Each of a vacuum pump's two spiral walls has a groove along its tip. A strip in it bridges the 0.15 mm gap to the opposite floor.

- The groove follows ten half circles with centreline radii of 8, 16, 24 and so on to 80 mm. Their centres alternate between two points 8 mm apart. It starts 70° into the first and ends 88° into the last.
- It is 1.95 mm deep and 2.2 mm wide. It narrows to 1.8 mm along the whole first half circle and for 2.7 mm at each later joint.
- The floor slides over the strip in circles of 4 mm radius at 1,800 rpm.
- Gas: oxygen, argon, air and water vapour, at up to 1 bar difference. No lubricant.
- Temperature rises by up to 60 K in use.
- Replaced yearly by hand.
- Two for each pump, so 8,000 a year, plus service stock.

Running dry in oxygen at 0.004 × 188.5 = 0.75 m/s calls for filled PTFE, which slides without grease and wears slowly.

The strip is 2 mm thick in a 1.95 mm groove. With the 0.15 mm tip gap it can float by 0.1 mm, so gas gets beneath it and lifts it against the floor. It is 1.9 mm wide: 0.15 mm free at each side in the wide stretches, and gripped by 0.1 mm where the groove narrows, so it does not drop out during assembly.

The strip is 1.22 m long and lengthens by about 1,220 × 0.00012 × 60 = 9 mm. It therefore stops 72° into the last half circle, 22 mm short of the groove's end.

It is laser-cut from skived sheet, already in its spiral. A straight strip bent to the inner 8 mm radius would be stretched by 0.95 / 8 = 12% at its edge. One shape fits both scrolls.

CAD program (OpenSCAD, mm):

```openscad
// Tip seal.

$fn = 360;

THROW = 4;
WRAP = 4;
HALF_TURNS = 10;
STEP = THROW + WRAP;
SEAL = 2;
SEAL_W = 1.9;
GROOVE_START = 70;
SEAL_SHORT = 108;

function polar(r, angle) = r * [cos(angle), sin(angle)];

// A point of half turn k, which runs clockwise and outward, so many degrees from its start.
function spiral_point(k, angle, offset = 0) =
    polar(STEP * (k + 1) + offset, 180 * (k + 1) - angle) + [STEP * (1 - k % 2), 0];

// Each half turn with the angles where it starts and ends.
function spiral_arcs(start = 0, short = 0) = [
    for (k = [0 : HALF_TURNS - 1])
        [k, k == 0 ? start : 0, k == HALF_TURNS - 1 ? 180 - short : 180]
];

// One side of the strip, from the inner end to the outer; half turns share their joints.
function spiral_side(arcs, offset) = [
    for (arc = arcs)
        let (k = arc[0], a = arc[1], b = arc[2], n = ceil((b - a) * $fn / 360))
            for (i = [(k == 0 ? 0 : 1) : n])
                spiral_point(k, a + (b - a) * i / n, offset)
];

// The inside points of a clockwise half circle that starts at the given angle.
function round_end(centre, r, angle, n = 48) = [
    for (i = [1 : n - 1]) centre + polar(r, angle - 180 * i / n)
];

function reverse(points) = [for (i = [len(points) - 1 : -1 : 0]) points[i]];

module spiral_strip(width, arcs) {
    first = arcs[0];
    last = arcs[len(arcs) - 1];
    polygon(concat(
        spiral_side(arcs, width / 2),
        round_end(spiral_point(last[0], last[2]), width / 2, 180 * (last[0] + 1) - last[2]),
        reverse(spiral_side(arcs, -width / 2)),
        round_end(spiral_point(first[0], first[1]), width / 2, 180 * (first[0] + 2) - first[1])
    ));
}

linear_extrude(height = SEAL)
    spiral_strip(SEAL_W, spiral_arcs(GROOVE_START, SEAL_SHORT));
```
